Design the upper half of a pool robot's bow-shaped carrying handle; the lower half carries the hand's 200 N into the roof, and this half closes the grip and must stay tight on it. With x from the centre plane, y rearward from the roller's axis and z up from the underside of the roller's foam rings, the halves meet at z = 223. The lower half's outer edge runs through (0, -73), (±40, -67), (±73, -47), (±94, -13), (±102, 23) and (±102, 57), its inner edge through (0, -51), (±31, -46), (±54, -31), (±63, -4) and (±72, 57). ST2.9 screws rise through seats in it at (±45, -52) and (±74, -22), z = 219, and ST3.5 screws through seats in the roof at (±84, 11), z = 200, and (±87, 30), z = 211. Under the handle's ends the roof climbs from z = 188 at (±126, 12) to z = 227 at (±96, 58). It is used under water and in the sun, must hold no air, and 20,000 are needed a year.

This half has to close a grip, reach two levels of seats and let its air out. It is an ASA moulding with 2.8 mm walls, open downward so that a plain core forms the inside.

At the middle the roof of the grip is 8 mm above the seam, with rounded upper edges for the palm. Four bosses run down to z = 219 and take the screws that draw the halves together. Four longer ones reach the seats at z = 200 and 211. The longest is about 28 mm, so ribs of 1.2 mm tie these bosses to the side walls and to each other. All screws enter from below, so the top shows no screw heads.

The ends are cut to the slope of the roof with 0.1 mm of clearance. Eleven holes of about 2.3 mm through the top release nearly all the air, which would otherwise lift the nose. Six of them, at (±75, 20), (±93, 20) and (±94, 35), are there because the ribs at y = 11 and y = 30 run from the roof of the grip down to the seam and shut off pockets that the five holes further forward don't reach: without the six, about 2 ml of air would stay between these ribs on each side, and a little more behind the rear one. A flat 10 mm wide at the front takes the gate.

The model, in CadQuery:

```python
"""Handle top."""

import math
import cadquery as cq

WALL, THIN, DRAFT = 2.8, 2.0, 1.0
PILOT = 2.7
BOSS = 7.6
SMALL_PILOT = 2.3
SMALL_BOSS = 6.2
CREASE = [(0, 20), (35, 23), (65, 32), (84, 43), (96, 58), (105, 92), (109, 145), (107, 195), (101, 236), (92, 260), (74, 276), (38, 285), (0, 287)]
KNEE = [(0, -33), (54, -30), (95, -22), (114, -11), (126, 12), (143, 68), (152, 145), (145, 214), (130, 275), (118, 301), (100, 314), (56, 324), (0, 327)]
SEAM = [(0, -38), (55, -35), (98, -27), (118, -16), (130, 8), (147, 66), (157, 145), (150, 215), (134, 278), (122, 304), (103, 318), (58, 328), (0, 331)]
KNEE_Z, CREASE_Z, RAKE, DOME_Y, DOME_RISE = 189, 231, 0.075, 140, 26
CORNERS = (2, 10, 14, 22, 26)  # where the plans' flanks, tail and nose meet
COWL_TOP = 267
HANDLE_GATE = (10, 2)
HANDLE = [((0, -73), (0, -51), 214, 231), ((40, -67), (31, -46), 213, 231), ((73, -47), (54, -31), 209, 231),
          ((94, -13), (63, -4), 202, 231), ((102, 23), (67, 24), 200, 230.5), ((102, 57), (72, 57), 200, 227.5)]
HANDLE_SEAM_Z, HANDLE_SEAT_Z, HANDLE_SCREWS = 223, 219, [(45, -52), (74, -22)]
HANDLE_FEET = [(84, 11, 200), (87, 30, 211)]
HANDLE_VENTS, HANDLE_VENT_D = [(0, -58), (62, -33), (74, 2), (75, 20), (93, 20), (94, 35)], 2.5  # let the air out of the bow, one for each pocket between its ribs
UP = cq.Vector(0, 0, 1)


def rect(x0, x1, y0, y1):
    return [(x0, y0), (x1, y0), (x1, y1), (x0, y1)]


def whole(half):
    """A list of points and their mirror images, in order round the outline."""
    return [*half, *((-p[0], *p[1:]) for p in half[::-1] if p[0])]


def slope(angle):
    return math.tan(math.radians(angle))


def outline(points, r=0, inset=0):
    """A closed anticlockwise polygon, moved in by inset, with corners of radius r (one, or one for each corner)."""
    corners, radii = [], r if isinstance(r, (list, tuple)) else [r] * len(points)
    for a, b, c, radius in zip([points[-1], *points], points, [*points[1:], points[0]], radii):
        u, v = (cq.Vector(b) - cq.Vector(a)).normalized(), (cq.Vector(c) - cq.Vector(b)).normalized()
        turn = math.atan2(u.cross(v).z, u.dot(v))
        inward = UP.cross(u + v).normalized()
        at = cq.Vector(b) + inward * (inset / math.cos(turn / 2))
        radius = radius and max(radius - math.copysign(1, turn) * inset, 0.5)
        leg, sag = radius * abs(math.tan(turn / 2)), math.copysign(radius / math.cos(turn / 2) - radius, turn)
        corners.append([at - u * leg, at + inward * sag, at + v * leg] if radius else [at])
    edges = []
    for this, following in zip(corners, [*corners[1:], corners[0]]):
        if len(this) == 3:
            edges.append(cq.Edge.makeThreePointArc(*this))
        edges.append(cq.Edge.makeLine(this[-1], following[0]))
    return cq.Wire.assembleEdges(edges)


def prism(points, z0, z1, draft=DRAFT):
    """The outline at z0, drawn to z1 with draft: it narrows on the way, or widens if the draft is negative."""
    ends = ((z0, 0), (z1, abs(z1 - z0) * slope(draft)))
    return cq.Solid.makeLoft([outline(points, inset=by).moved(cq.Location((0, 0, z))) for z, by in ends], True)


def cone(at, z0, z1, d, draft=DRAFT):
    """A boss or hole of diameter d at z0 that runs up to z1 with draft."""
    length = z1 - z0
    return cq.Solid.makeCone(d / 2, d / 2 - length * slope(draft), length, cq.Vector(*at, z0), UP)


def pilot(at, mouth, end, d=PILOT):
    """A hole for a thread-forming screw, with the least draft that frees its core pin."""
    return cone(at, mouth, end, d + 0.2, 0.55)


def both(*solids):
    return [*solids, *(s.mirror("YZ") for s in solids)]


def group(solids):
    return cq.Workplane("XY").newObject(solids)


def ring(plan, z, rake=0, inset=0):
    """A smooth closed section of the body through the points of a half plan."""
    points = [cq.Vector(p) for p in whole(plan)]
    inward = [UP.cross((c - b).normalized() + (b - a).normalized()).normalized() for a, b, c in zip([points[-1], *points], points, [*points[1:], points[0]])]
    points = [p + n * inset for p, n in zip(points, inward)]
    points = [cq.Vector(p.x, p.y, z - rake * p.y) for p in points] * 2
    steps = [math.dist(a, b) ** 0.7 for a, b in zip(SEAM, SEAM[1:])]
    steps = (steps + steps[::-1]) * 2

    def tangent(k):
        before, after = steps[k - 1], steps[k]
        return ((points[k] - points[k - 1]) * (after / before) + (points[k + 1] - points[k]) * (before / after)) * (1 / (before + after))

    return cq.Wire.assembleEdges([
        cq.Edge.makeSpline(points[i:j + 1], tangents=[tangent(i), tangent(j)], parameters=[sum(steps[i:k]) for k in range(i, j + 1)], scale=False)
        for i, j in zip(CORNERS, CORNERS[1:])])


def mix(a, b, t):
    """The share t of the way from a to b: numbers, points, plans or whole sections."""
    return [mix(p, q, t) for p, q in zip(a, b)] if isinstance(a, (list, tuple)) else a + (b - a) * t


def hull(inset=0.0):
    """The upper body above its knee: a slope up to the crease, and the dome."""
    knee = (KNEE, KNEE_Z - 0.45 * inset, RAKE, inset)
    crease = (CREASE, CREASE_Z - 0.9 * inset, RAKE, 0.4 * inset)
    above = mix(knee, crease, 0.13)
    dome = [(mix(CREASE, [(0, DOME_Y)] * len(CREASE), 1 - f), CREASE_Z + DOME_RISE * (1 - f * f) - inset - RAKE * (1 - f * f) * DOME_Y, RAKE * f * f, 0) for f in (0.6, 0.18)]
    bands = [[ring(*r) for r in band] for band in ((above, crease), (crease, *dome))]
    sides = [face for band in bands for face in cq.Solid.makeLoft(band, len(band) == 2).Faces() if face.geomType() != "PLANE"]
    caps = [cq.Face.makeFromWires(bands[0][0]), cq.Face.makeFromWires(bands[-1][-1])]
    return cq.Workplane(obj=cq.Solid.makeSolid(cq.Shell.makeShell([caps[0], *sides, caps[1]])).fix())


def bow(inset=0.0):
    """The handle above its seam, carried a little past the seam."""
    rows = [((-a[0], a[1]), (-b[0], b[1]), *z) for a, b, *z in HANDLE[:0:-1]] + HANDLE
    sections = []
    for outer, inner, _, high in rows:
        wide, deep, lean = math.dist(outer, inner), high - HANDLE_SEAM_Z, slope(9)
        points = [(-6 * lean, -6), (wide + 6 * lean, -6), (wide - deep * lean, deep), (deep * lean, deep)]
        across = cq.Vector(outer) - cq.Vector(inner)
        plane = cq.Plane(origin=(*inner, HANDLE_SEAM_Z), xDir=across, normal=across.cross(UP))
        sections.append(outline(points, [0, 0, 5, 5], inset).moved(cq.Location(plane)))
    body = cq.Workplane(obj=cq.Solid.makeLoft(sections))
    if inset:
        end = HANDLE[-1][0][1] - 3 * inset
        body = body.cut(cq.Workplane("XZ", origin=(0, end, HANDLE_SEAM_Z)).rect(300, 100).extrude(-50))
    return body


def across_bow(at, reach=25):
    """A rib through a point of the handle, square to the bow."""
    middle = cq.Vector(at)
    way = (middle - cq.Vector(0, HANDLE[-2][0][1])).normalized() * reach
    return strip(middle - way, middle + way, 1.4)


def strip(a, b, width):
    a, b = cq.Vector(a), cq.Vector(b)
    side = UP.cross(b - a).normalized() * (width / 2)
    return [(p.x, p.y) for p in (a - side, b - side, b + side, a + side)]


roof, feet = HANDLE[0][3] - THIN + 0.6, [foot[:2] for foot in HANDLE_FEET]
top = bow().cut(cq.Workplane("XY", origin=(0, 0, HANDLE_SEAM_Z)).rect(300, 300).extrude(-20))

ribs = [strip(mix(*feet, -0.9), feet[1], 1.2), *(rect(x - 30, x + 30, y - 0.6, y + 0.6) for x, y in feet), *(across_bow(at) for at in HANDLE_SCREWS)]
hollow = bow(WALL).cut(group(both(*(prism(rib, HANDLE_SEAM_Z, roof + 1, draft=-DRAFT) for rib in ribs))))
top = top.cut(hollow).cut(hull(-0.1))

bosses = [cone(at, HANDLE_SEAT_Z, roof, SMALL_BOSS + 0.6, -DRAFT) for at in whole(HANDLE_SCREWS)]
bosses += [cone((x, y), z, roof - 0.3, BOSS - 0.6, -DRAFT) for x, y, z in whole(HANDLE_FEET)]
pilots = [pilot(at, HANDLE_SEAT_Z, roof - 1, SMALL_PILOT) for at in whole(HANDLE_SCREWS)]
pilots += [pilot((x, y), z, roof - 1.5) for x, y, z in whole(HANDLE_FEET)]
top = top.union(group(bosses)).cut(group(pilots))

(wide, high), nose = HANDLE_GATE, HANDLE[0][0][1]
gate = prism(rect(-wide / 2, wide / 2, nose - 0.05, nose + THIN), HANDLE_SEAM_Z, HANDLE_SEAM_Z + high, draft=0.6)
vents = [cone(at, HANDLE_SEAM_Z, COWL_TOP, HANDLE_VENT_D) for at in whole(HANDLE_VENTS)]
top = top.union(group([gate])).cut(group(vents))

result = top
```
